This part closes the wheel opening in the side of an indoor robot's skirt. Measure x outward from the robot's middle plane, y fore and aft from the wheel axis, z up from the floor.

The skirt is 3 mm plastic. At its lower edge, z 38, its face is at x 235.6, curved to R540 in plan; it leans in 3° going up. The opening spans y ±58 and z 38 to 133. Four M3 rivet nuts sit square to the skirt: at z 54, 72 mm along the curve to each side, and at z 164, 46 mm to each side. Their flanges are 7 mm across and 0.8 mm proud.

The turning hub reaches x 221 and moves 9.5 mm up and 12.6 mm down. Stay between z 30 and z 190. Expect kicks, scrapes and disinfectant, and removal whenever the skirt comes off. We need 300 a year.

The back has to follow a surface that is both curved and leaning, and 300 a year is too few for a mould of this shape. I print it in PA12 and paint it.

It is a 2.5 mm shell, open at the back and bottom, 166 mm wide at the axle and reaching from z 38 to 186. It overlaps the opening on each side by 41 mm at the bottom and 10 mm at the opening's top. The outer face lies at x 243, so its inside is 19.5 mm clear of the hub. Above z 138 the face slopes inward, and the rim is rounded 7 mm, but that alone is not enough for door frames to slide off. At the axle the front and rear sides rise 16 mm from the skirt, and if they were square, 9 mm of that would be a step that can catch a frame as the robot drives past. So both sides, and the top, slope at 45° up to the face. The sides start from a blunt edge, because a slope run right down to the skirt would end in a thin lip that chips. This edge stands 1.4 mm out from the skirt at the axle and 2.3 mm at most. To keep it that low on a curved and leaning skirt, the outline is straight-sided and draws in 1 mm for every 3 mm of height. Along the middle 37 mm of the top the skirt lies too far out for a blunt edge, and the slope does end in a thin lip. That lip must be filed 0.5 mm blunt before painting.

The edge stops 0.5 mm short of the skirt. Four 11 mm bosses bear on the rivet nut flanges instead, so the screws clamp against metal. The gap makes sure of that: a print can be 0.3 mm out and paint adds about 0.1 mm, so with a gap of 0.1 mm the edge could touch first. At 0.5 mm it still stays 0.1 mm clear. Each boss has 3 mm under the screw head and a 6.6 mm counterbore that sinks the head below the surface.

The model, in FreeCAD:

```python
"""Wheel cover."""

import math
import FreeCAD as App
import Part
from FreeCAD import Vector

SIDE_R, CORNER_R, SIDE_ARC = 540, 150, 11.5
CLEAR = {3: 3.4, 4: 4.5, 5: 5.5, 6: 6.6, 8: 9, 10: 11}  # clearance holes
TRACK = 388
SKIRT_Z = 38
SKIRT_DECK = 190
SKIRT_DRAFT = 3
COVER_X, COVER_TOP, COVER_KNEE, COVER_T = 243, 186, 138, 2.5
COVER_HALF = (112, 50)  # half widths of the outline at the floor and the top
COVER_FOOT = 228  # x where the upright edge ends and the 45 degree slope begins
COVER_GAP = 0.5  # to the skirt: a print can be 0.3 out, and paint adds 0.1
COVER_SCREWS, COVER_SEAT = ((46, 164), (72, 54)), 3  # run and height; length under the head

# x of the axis that the side's long arc turns about
SIDE_AXIS = (SIDE_R - CORNER_R) * (math.sin(math.radians(SIDE_ARC)) - math.cos(math.radians(SIDE_ARC)))


def skirt_offset(z):
    return -(z - SKIRT_Z) * math.tan(math.radians(SKIRT_DRAFT))


def on_skirt(run, z):
    """A place on the skirt, which leans in by its draft: x runs along it, y up and z outward."""
    a = run / SIDE_R
    r = SIDE_R + skirt_offset(z)
    turn = App.Rotation(Vector(0, 0, 1), 90 + math.degrees(a))
    lean = App.Rotation(Vector(1, 0, 0), 90 - SKIRT_DRAFT)
    return App.Placement(Vector(SIDE_AXIS + r * math.cos(a), r * math.sin(a), z), turn * lean)


def skirt_cone(offset=0, z0=SKIRT_Z, z1=SKIRT_DECK):
    """The skirt's drafted outer form along the side, offset outward."""
    cone = Part.makeCone(SIDE_R + skirt_offset(z0) + offset, SIDE_R + skirt_offset(z1) + offset,
                         z1 - z0, Vector(SIDE_AXIS, 0, z0))
    # the seam goes to the far side
    return cone.rotated(Vector(SIDE_AXIS, 0, 0), Vector(0, 0, 1), 180)


def ramp_outline(x, inset):
    """The cover's outline at x, with its top corners rounded, offset inward."""
    low, high = COVER_HALF
    slope = (low - high) / COVER_TOP
    stretch = math.hypot(1, slope)
    tilt = math.atan(slope)
    r = 20 - inset
    cz = COVER_TOP - 20
    cy = low - slope * cz - 20 * stretch

    def on_corner(side, angle):
        return Vector(x, side * (cy + r * math.cos(angle)), cz + r * math.sin(angle))

    foot = low - inset * (slope + stretch)
    right, left = Vector(x, foot, inset), Vector(x, -foot, inset)
    middle = (tilt + math.pi / 2) / 2
    r1, r2, r3 = [on_corner(1, a) for a in (tilt, middle, math.pi / 2)]
    l1, l2, l3 = [on_corner(-1, a) for a in (math.pi / 2, middle, tilt)]
    return Part.Wire([
        Part.LineSegment(right, r1).toShape(),
        Part.Arc(r1, r2, r3).toShape(),
        Part.LineSegment(r3, l1).toShape(),
        Part.Arc(l1, l2, l3).toShape(),
        Part.LineSegment(l3, left).toShape(),
        Part.LineSegment(left, right).toShape(),
    ])


def cover_section(bottom, face, radius):
    """The cover from the side, with its knee rounded."""
    y = -120
    lean = math.atan2(13, 60)
    t = radius * math.tan(lean / 2)
    k1 = Vector(face, y, COVER_KNEE - t)
    k2 = Vector(face - radius + radius * math.cos(lean / 2), y, COVER_KNEE - t + radius * math.sin(lean / 2))
    k3 = Vector(face - t * math.sin(lean), y, COVER_KNEE + t * math.cos(lean))
    rest = Part.makePolygon([
        k3,
        Vector(face - 13, y, COVER_KNEE + 60),
        Vector(0, y, COVER_KNEE + 60),
        Vector(0, y, bottom),
        Vector(face, y, bottom),
        k1,
    ])
    return Part.Face(Part.Wire([Part.Arc(k1, k2, k3).toShape()] + rest.Edges))


def faces_out(face):
    u0, u1, v0, v1 = face.ParameterRange
    return face.normalAt((u0 + u1) / 2, (v0 + v1) / 2).x > 0.8


def cover_body(wall=0):
    """A low upright edge, then sides that slope at 45 degrees up to the face, so that door frames slide off."""
    bottom, face = SKIRT_Z - wall, COVER_X - wall
    inset = 1.4 * wall  # keeps the sloping sides as thick as the face
    rise = face + 1 - COVER_FOOT
    ramp = Part.makeLoft([
        ramp_outline(TRACK / 2, inset),
        ramp_outline(COVER_FOOT, inset),
        ramp_outline(COVER_FOOT + rise, inset + rise),
    ], True, True)
    section = cover_section(bottom, face, 40 - wall)
    body = ramp.common(section.extrude(Vector(0, 240, 0))).removeSplitter()
    rim = [e for f in body.Faces if faces_out(f) for e in f.Edges]
    rim = [e for e in rim if sum(e.isSame(k) for k in rim) == 1 and e.CenterOfMass.z > bottom + 1]
    return body.makeFillet(7 - wall, rim)


def make_wheel_cover():
    """As it sits on the right side."""
    screws = [on_skirt(s * run, z) for run, z in COVER_SCREWS for s in (-1, 1)]
    seat = 0.8 + COVER_SEAT
    posts, holes = [], []
    for place in screws:
        m = place.toMatrix()
        posts.append(Part.makeCylinder(5.5, 20, Vector(0, 0, 0.8)).transformed(m))
        holes.append(Part.makeCylinder(3.3, 20, Vector(0, 0, seat)).transformed(m))
        holes.append(Part.makeCylinder(CLEAR[3] / 2, 5, Vector(0, 0, seat - 5)).transformed(m))

    # the hollow leaves the screw posts standing
    hollow = cover_body(COVER_T)
    for post in posts:
        hollow = hollow.cut(post)
    cover = cover_body().cut(hollow)
    cover = cover.cut(skirt_cone(COVER_GAP, SKIRT_Z - 5))
    for hole in holes:
        cover = cover.cut(hole)
    return cover.removeSplitter()


result = make_wheel_cover()
Part.show(result)
```
